- Top plate of a wafer pod opener: it locates the pod's guides and pins and carries the latch drive. Datum: centre of its top; +Y rearward; mm.
- Frame: recess 350 square, R25, 5 deep, to be filled flush; M4 threads at (±80, ±140) and (±140, ±60).
- Latch: a 37 disc turns in the middle. The bearing housing below has a 37.95 spigot and takes M4 screws at (±22.5, ±22.5).
- Four corner guides: M4 screws at (±141.71, ±146.48); 4 mm dowels at (±151.71, ±122.48) and (±117.71, ±156.48).
- Three earthing pins, shank 5.97, collar 10, M5 nut: (0, −116.59) and (±91.69, 115.19).
- M12 switch: (13, −44).
- Circuit board below: standoff heads 5.4 across, 2 high, at X −124 and −54, Y 10 and 100.
- Loads: pod 50 N, latch 1.7 N m.
- Opener and pod may weigh 11 kg; the rest takes 7.9.
- Wiped with isopropanol; 300 a year.

Mass decides the material. At 349.5 x 349.5 x 5 mm the plate weighs 1.65 kg in aluminium before its holes. Steel would weigh 4.8 kg, and only 3.1 kg is left. I mill it from 6061 and cut the outline and all locating holes in one set-up, so that guides, pins and latch share one reference.

- **Middle:** one 38 mm bore clears the turning disc by 0.5 mm a side and centres the housing's spigot with 0.05 mm of play.
- **Guides:** the dowel holes are 3.98 mm for a press fit. The M4 threads get the full 5 mm, about seven turns.
- **Wiped top:** frame and housing screws are countersunk, so no heads stand up. The board's standoffs sit in blind holes 2 mm deep from below, which leave 3 mm of closed metal.
- **Earthing:** the plate is black anodised. Anodising insulates, so the metal must be left bare under the pins' collars and washers.
- **Edge:** 0.25 mm a side lets it drop into the frame.

The model, in build123d:

```python
"""Deck. z = 0 is its underside; the datum, the centre of its top, lies at z = 5."""

from build123d import *

def corners(x, y):
    return [(x, y), (-x, y), (-x, -y), (x, -y)]


ON = (Align.CENTER, Align.CENTER, Align.MIN)
SIDES = (1, -1)
M4_CLEAR = 4.5
M4_COUNTERSINK = 9
DOWEL_PRESS = 0.02
PANEL_PLAY = 0.2
EDGE_BREAK = 0.5
FRAME_W = 360
FRAME_R = 30
DECK_RIM = 5
DECK_GAP = 0.25
DECK_T = 5
DECK_SCREWS = corners(80, 140) + corners(140, 60)
GUIDE_X = 141.71
GUIDE_Y = 146.48
GUIDE_SCREWS = corners(GUIDE_X, GUIDE_Y)
GUIDE_DOWELS = [(10, -24), (-24, 10)]
GUIDE_DOWEL_D = 4
DOWELS = [at for u, v in GUIDE_DOWELS for at in corners(GUIDE_X + u, GUIDE_Y + v)]
REG_SPAN_X = 183.39
REG_SPAN_Y = 231.78
REG_FRONT = 116.59
REG_SEAT_D = 6
REG_PINS = [(0, -REG_FRONT), *[(side * REG_SPAN_X / 2, REG_SPAN_Y - REG_FRONT) for side in SIDES]]
POD_SWITCH = (13, -44)
POD_SWITCH_D = 12
DISC_BORE = 38
MOUNT_SQUARE = 45
MOUNT_SCREWS = corners(MOUNT_SQUARE / 2, MOUNT_SQUARE / 2)
BOARD_W = 80
BOARD_L = 100
BOARD_AT = (-89, 55)
BOARD_HOLES = corners(BOARD_W / 2 - 5, BOARD_L / 2 - 5)
STANDOFFS = [(BOARD_AT[0] + x, BOARD_AT[1] + y) for x, y in BOARD_HOLES]
STANDOFF_HEAD_H = 2
CLINCH_D = 5.4


def rod(d, z0, z1, mode=Mode.ADD):
    with Locations((0, 0, min(z0, z1))):
        Cylinder(d / 2, abs(z1 - z0), align=ON, mode=mode)


def bore(d, z0, z1):
    rod(d, z0, z1, Mode.SUBTRACT)


inset = DECK_RIM + DECK_GAP
with BuildPart() as deck:
    with BuildSketch():
        RectangleRounded(FRAME_W - 2 * inset, FRAME_W - 2 * inset, FRAME_R - inset)
    extrude(amount=DECK_T)
    chamfer(deck.edges().group_by(Axis.Z)[-1], EDGE_BREAK)
    bore(DISC_BORE, 0, DECK_T)
    with Locations(*[(x, y, DECK_T) for x, y in DECK_SCREWS + MOUNT_SCREWS]):
        CounterSinkHole(M4_CLEAR / 2, M4_COUNTERSINK / 2, counter_sink_angle=90)
    for places, d in ((GUIDE_SCREWS, 4), (DOWELS, GUIDE_DOWEL_D - DOWEL_PRESS), (REG_PINS, REG_SEAT_D), ([POD_SWITCH], POD_SWITCH_D + PANEL_PLAY)):
        with Locations(*places):
            bore(d, 0, DECK_T)
    with Locations(*STANDOFFS):  # blind seats for the board's clinch standoffs
        bore(CLINCH_D, 0, STANDOFF_HEAD_H)

result = deck.part
```
